Machine builders pin the front of a linear actuator to a hatch or lift table. This piece joins the actuator's push rod to that pin. The datum is the rod's front face.

- Pin: 12 h11, crossing the rod's axis at right angles, 22 mm ahead of the datum.
- Fork: 23 mm between cheeks, which are rounded at 15 mm radius about the pin. Nothing may reach further than that beyond the pin.
- Rod: 22 mm outside, with an M18 x 1 internal thread 13 mm deep. When retracted, the lead screw's tip stands 12 mm behind the datum.
- A soft wiper with a 21.8 mm lip presses on this piece, about 1 mm ahead of the datum, when the rod is fully in.
- Axial load 4,000 N in push and pull, 7,200 N when the actuator is driven into an obstacle.
- Splashed in use.
- 5,000 a year.

A round bar with a cross hole does this job, so the part is turned from 303, a stainless steel that cuts freely.

The bar is 22 mm, like the rod, so the wiper's lip can run from one onto the other. It also leaves 0.5 mm beside each cheek of the fork.

The eye is reamed to 12 mm, and the bar ends 13 mm beyond its centre, which keeps the 15 mm limit on the rod's axis. At the tip's corners it takes a chamfer to keep it. Beside the eye the bar is weakest, with 130 mm² left: 7,200 / 130 = 55 N/mm². The pin bears on about 250 mm², which gives 29 N/mm².

The M18 stud is 11 mm long and stops 1 mm short of the screw's tip. A 2 mm relief at its root lets the shoulder seat on the rod's face, so push goes through the faces and pull through the thread. The tip has a 4 mm chamfer, so that the fork can swing past it. The chamfer's front corner stands √(13² + 7²) = 14.8 mm from the pin's centre and its rear corner √(9² + 11²) = 14.2 mm, both within the 15 mm limit. With a 1.5 mm chamfer the front corner would stand √(13² + 9.5²) = 16.1 mm away, and pass the limit by 1.1 mm.

CAD program (build123d, mm):

```python
"""Rod end."""

from build123d import *

EYE_D, EYE_EDGE = 12, 13  # the eye is reamed 12 H8, and its centre is 13 from the tip
ROD_D, ROD_END_L, ROD_CHAMFER = 22, 35, 4  # the chamfer keeps the tip's corners within 15 of the pin's centre
ROD_THREAD = 18
ROD_STUD_L = 11


def half(*points, plane=Plane.XZ):
    """A half section through (diameter, z) points, to be revolved."""
    return Face(Wire.make_polygon([plane.from_local_coords((d / 2, z)) for d, z in points]))


def band(d0, d1, z0, z1, plane=Plane.XZ):
    """The half section of a plain ring or groove."""
    return half((d0, z0), (d1, z0), (d1, z1), (d0, z1), plane=plane)


ROD_STUD = [(ROD_THREAD - 1.4, -ROD_STUD_L), (ROD_THREAD, 0.7 - ROD_STUD_L), (ROD_THREAD, 0), (ROD_D - 0.4, 0), (ROD_D, 0.5)]
ROD_STUD_RELIEF = (ROD_THREAD - 1.4, -2, 0)
ROD_TIP = [(ROD_D - 2 * ROD_CHAMFER, ROD_END_L), (ROD_D, ROD_END_L - ROD_CHAMFER)]

with BuildPart() as end:
    revolve(half((0, -ROD_STUD_L), *ROD_STUD, *reversed(ROD_TIP), (0, ROD_END_L)), Axis.Z)
    revolve(band(ROD_STUD_RELIEF[0], ROD_THREAD, *ROD_STUD_RELIEF[1:]), Axis.Z, mode=Mode.SUBTRACT)
    with Locations(Plane.XZ * Pos(0, ROD_END_L - EYE_EDGE)):
        Hole(EYE_D / 2)

result = end.part
```
